Rear half of the cover on a robot's right upper arm. People bump into it, and the depot must be able to replace it in minutes. 150 a year.

Datum: axis of the arm's tube at the tube's lower end; z up.

- Tube: 75 outside, running up past the cover. A trim ring begins at z = 97.4.
- One M3 thread at the back, z = 7, reached through the tube's wall.
- M3 heads, 5.5 wide and 3 high, stand on the tube at both sides, z = 7.
- Elbow drive: 70 in diameter, its axis 20 ahead and at z = -97, from 31 outward to 38 inward. Cables loop out of its inner end.
- The elbow bracket fills the outer side with a ring of radius 36.5 round that axis, from 31 to 37 outward. A neck of the same thickness rises from the ring to z = -47, where it reaches from 20 ahead to 12 behind. Further in, from 22 to 31.5 outward, it runs on up to the tube.
- Moving elbow covers leave 37.6 outward and 41.6 inward. Between them the base of the elbow's fork swings round the drive's axis, 42 from it.
- The front half meets yours at the tube's middle plane down to z = -32, then on a slope to the elbow axis, then straight down.

The cover follows a round arm that turns into a drum round the elbow drive. That shape has undercuts and openings on both sides, and it is handed, so I sinter it from PA12 powder and paint it. No tool is needed, and one spare can be made at a time.

The wall is 2.5 mm. Two inner lands, each 12 mm long and bored 75.04 mm, sit on the tube near the top and near z = 7. They centre the cover, so a single M3 screw at the back is enough to hold it. Its head is sunk by half.

The drum is 80 mm in diameter and ends 0.6 mm short of the moving covers. Its outer side is open, 1 mm clear of the bracket's ring, and is cut 0.3 mm clear of the bracket's neck. The inner side has a 61 mm opening for the cable loop. Half-round notches in the long edges clear the two side screw heads.

The model, in FreeCAD:

```python
"""Right rear arm cover.

The origin lies on the arm's axis, 203 above the brief's datum; y points backward, z up.
The left cover is drawn, with x outward, and mirrored at the end.
"""

import math
import FreeCAD as App
import Part
from FreeCAD import Vector

UPPER_ARM, ELBOW_Y = 300, 20  # the elbow axis lies ahead of the arm's own axis
X, Y, Z = Vector(1, 0, 0), Vector(0, 1, 0), Vector(0, 0, 1)
WALL = 2.5


def polar(r, angle, about=(0, 0)):
    return about[0] + r * math.cos(math.radians(angle)), about[1] + r * math.sin(math.radians(angle))


def belt(x, *wheels):
    """The outline, at x, of a belt laid anticlockwise round circles (y, z, radius)."""
    runs, edges = [], []
    for (u, v, r), (p, q, s) in zip(wheels, wheels[1:] + wheels[:1]):
        normal = math.degrees(math.atan2(q - v, p - u) - math.acos((r - s) / math.hypot(p - u, q - v)))
        runs.append((normal, Vector(x, *polar(r, normal, (u, v))), Vector(x, *polar(s, normal, (p, q)))))
    for k, (u, v, r) in enumerate(wheels):
        (before, _, arrival), (after, leaving, reached) = runs[k - 1], runs[k]
        wrap = (after - before) % 360
        middle = Vector(x, *polar(r, before + wrap / 2, (u, v)))
        edges += [Part.Arc(arrival, middle, leaving).toShape(), Part.LineSegment(leaving, reached).toShape()]
    return Part.Face(Part.Wire(edges))


def cross_cylinder(d, start, end, y, z):
    """A cylinder along x."""
    return Part.makeCylinder(d / 2, end - start, Vector(start, y, z), X)


def ring(bore_d, d, start, end):
    outside = Part.makeCylinder(d / 2, end - start, Vector(0, 0, start))
    return outside.cut(Part.makeCylinder(bore_d / 2, end - start + 2, Vector(0, 0, start - 1)))


CLEARANCE = 3.4  # M3
HEAD_D = 5.5  # ISO 4762


def oval(x0, x1, y0, y1, n):
    """Evenly spaced points round a section; n is 2 for an ellipse and 6 for nearly square."""
    swell = lambda t: math.copysign(abs(t) ** (2 / n), t)
    fine = [((x0 + x1 + (x1 - x0) * swell(u)) / 2, (y0 + y1 + (y1 - y0) * swell(v)) / 2)
            for u, v in (polar(1, 180 + k) for k in range(361))]
    run = [0]
    for a, b in zip(fine, fine[1:]):
        run.append(run[-1] + math.dist(a, b))
    points = []
    for k in range(24):
        s = run[-1] * ((k - 3) % 24) / 24
        i = max(j for j, length in enumerate(run[:-1]) if length <= s)
        t = (s - run[i]) / (run[i + 1] - run[i])
        points.append(tuple(a + (b - a) * t for a, b in zip(fine[i], fine[i + 1])))
    return points


def even(rows, count):
    """Rows at even steps, on curves that pass through the given ones and never overshoot them."""
    steps = [math.hypot(b[0] - a[0], max(abs(v - u) for u, v in zip(a[1:5], b[1:5]))) for a, b in zip(rows, rows[1:])]
    rates = [[(v - u) / h for u, v in zip(a, b)] for a, b, h in zip(rows, rows[1:], steps)]
    slopes = [rates[0], *([2 * p * q / (p + q) if p * q > 0 else 0 for p, q in zip(a, b)] for a, b in zip(rates, rates[1:])), rates[-1]]
    out = []
    for i in range(count):
        s, k = i * sum(steps) / (count - 1), 0
        while k < len(steps) - 1 and s > steps[k]:
            s, k = s - steps[k], k + 1
        t, h = s / steps[k], steps[k]
        out.append([(1 + 2 * t) * (1 - t) ** 2 * a + t * (1 - t) ** 2 * h * p + t * t * (3 - 2 * t) * b + t * t * (t - 1) * h * q
                    for a, b, p, q in zip(rows[k], rows[k + 1], slopes[k], slopes[k + 1])])
    return out


def body(rows, wall=0, ends=(1, 1), count=16):
    """A smooth solid through rising rows (z, x0, x1, y0, y1, ...).
    With wall it is the room inside, which runs on past its two ends by the given lengths."""
    if wall:
        near = [(rows[max(k - 1, 0)], rows[min(k + 1, len(rows) - 1)]) for k in range(len(rows))]
        rows = [[r[0], *(r[i] + wall * min(math.hypot(1, (b[i] - a[i]) / (b[0] - a[0])), 2.5) * (1 if i % 2 else -1) for i in range(1, 5)), *r[5:]]
                for r, (a, b) in zip(rows, near)]
        rows[0][0] -= ends[0]
        rows[-1][0] += ends[1]
    wires = []
    for r in even(rows, count):
        points = [Vector(u, v, r[0]) for u, v in oval(*r[1:])]
        curve = Part.BSplineCurve()
        curve.interpolate(Points=points, PeriodicFlag=True, Parameters=[float(k) for k in range(len(points) + 1)])
        wires.append(Part.Wire([curve.toShape()]))
    return Part.makeLoft(wires, True, False, False, 8)


ARM_SEAM, BARREL_D = -103, 80
ARM_ROWS = [(-UPPER_ARM - 8, -33, 30, -46, 12, 3.4), (-270, -39.5, 35, -41, 28, 3), (-235, -39.5, 39.5, -39.5, 39, 2.1),
            (-200, -40.5, 40.5, -40.5, 40.5, 2), (ARM_SEAM - 3, -41, 41, -41, 41, 2)]
BARREL_ENDS = (-41, 37)


def arm_skin(wall=0):
    """A round upper arm that flattens into the barrel round the elbow drive."""
    barrel = cross_cylinder(BARREL_D - 2 * wall, BARREL_ENDS[0] + wall, BARREL_ENDS[1] + wall, -ELBOW_Y, -UPPER_ARM)
    return body(ARM_ROWS, wall, ends=(0, 1), count=12).fuse(barrel)


ARM_D = 70
BARREL_FACE = 31
BARREL_R = 36.5
TUBE_D = 75
TUBE_END = -203
PLUG_SCREWS = 7
SLEEVE_GRIP = 3.6


def elbow_ring(x, more=0):
    return belt(x, (-ELBOW_Y, -UPPER_ARM, BARREL_R + more), (6, -256, 6 + more), (-14, -256, 6 + more))


def arm_shell():
    shell = arm_skin().cut(arm_skin(WALL))
    for z in (TUBE_END + 1, ARM_SEAM - 16):  # lands on the tube
        shell = shell.fuse(ring(TUBE_D + 0.04, 79, z, z + 12))
    shell = shell.cut(elbow_ring(BARREL_FACE - 0.3, 0.3).extrude(X * (50 - BARREL_FACE + 0.3)))
    shell = shell.cut(cross_cylinder(61, -50, -30, -ELBOW_Y, -UPPER_ARM))
    screw_z = TUBE_END + PLUG_SCREWS
    shell = shell.cut(cross_cylinder(7, -50, 50, 0, screw_z))
    # sleeve screw, with its counterbore
    seat_y = ARM_D / 2 + 0.28
    shell = shell.cut(Part.makeCylinder(CLEARANCE / 2, SLEEVE_GRIP, Vector(0, seat_y, screw_z), Y))
    shell = shell.cut(Part.makeCylinder((HEAD_D + 0.6) / 2, 5, Vector(0, seat_y + SLEEVE_GRIP, screw_z), Y))
    return shell


ARM_SPLIT = [(0, 0), (0, -235), (-ELBOW_Y, -UPPER_ARM), (-ELBOW_Y, -360), (-90, -360), (-90, 0)]


def make_left_rear_arm_cover():
    corners = [Vector(-60, y, z) for y, z in ARM_SPLIT]
    front = Part.Face(Part.makePolygon(corners + corners[:1])).extrude(X * 120)
    return arm_shell().cut(front)


piece = make_left_rear_arm_cover()

result = piece.mirror(Vector(0, 0, 0), X)
Part.show(result)
```
